Background: a battery pack shows its charge with four lamps and has one push button. Lamps and switch sit on a board behind the pack's front wall.

- Datum: x points outward; the front wall lies between x = 202.2 and 204; y runs across, z up.
- Openings in the wall: four of 2.5 x 10.5 mm at y = -24, -15, -6 and 3, and a round one of 13.6 mm at y = 20.
- Board: its outer face is at x = 195.6, with LEDs behind the four slots and a switch behind the round hole, its tip at x = 200.75. The switch needs a press of 0.3 mm.
- The lamps must be readable from outside, each by itself.
- A palm pushes on the front to seat the pack, and must not press the button.
- Needed: 72 a year.

Light guides and button can be one piece if it is clear and thin enough to flex, so I print it in clear resin.

A 1 mm plate is glued behind the wall. From it four guides, each 2 x 10 mm, pass through the slots and end flush with the front. They reach 4 mm inward as well, to within 2.6 mm of the board, so each collects mainly its own LED's light.

The button is a 13 mm disc on a tongue 6 mm wide and 0.8 mm thick. The tongue stands 0.2 mm off the wall, so it stays free of the bonded plate. The tongue bends along its length, so a turn of about 3.8° moves the button 0.75 mm, and the last 0.3 mm work the switch. Over the 8.5 mm of free tongue that strains the resin by less than 0.5 %. The button's face lies 1.5 mm below the front, out of reach of a flat palm.

The model, in FreeCAD:

```python
"""Pack fascia. Light guides of the charge lamps, and the button on a springy tongue, sunk below the hand that seats the pack."""

import FreeCAD as App
import Part
from FreeCAD import Vector

HEAD_FACE = 204
HEAD_WALL = 1.8
BUTTON_Y, BUTTON_D, GAUGE_YS = 20, 13, (-24, -15, -6, 3)
FASCIA_X = 201.2
TONGUE_ROOT = 5
BUTTON_SINK = 1.5
X = Vector(1, 0, 0)


def both(half):
    return -half, half


def block(xs, ys, zs):
    """A block between limits."""
    (x0, x1), (y0, y1), (z0, z1) = xs, ys, zs
    return Part.makeBox(x1 - x0, y1 - y0, z1 - z0, Vector(x0, y0, z0))


inside = HEAD_FACE - HEAD_WALL
plate = block((FASCIA_X, inside), (GAUGE_YS[0] - 4, TONGUE_ROOT), both(7))
guides = [block((inside - 4, HEAD_FACE), (y - 1, y + 1), both(5)) for y in GAUGE_YS]
tongue = block((FASCIA_X, inside - 0.2), (TONGUE_ROOT, BUTTON_Y), both(3))
button = Part.makeCylinder(BUTTON_D / 2, HEAD_FACE - BUTTON_SINK - FASCIA_X, Vector(FASCIA_X, BUTTON_Y, 0), X)
fascia = plate.multiFuse(guides + [tongue, button]).removeSplitter()

result = fascia
Part.show(result)
```
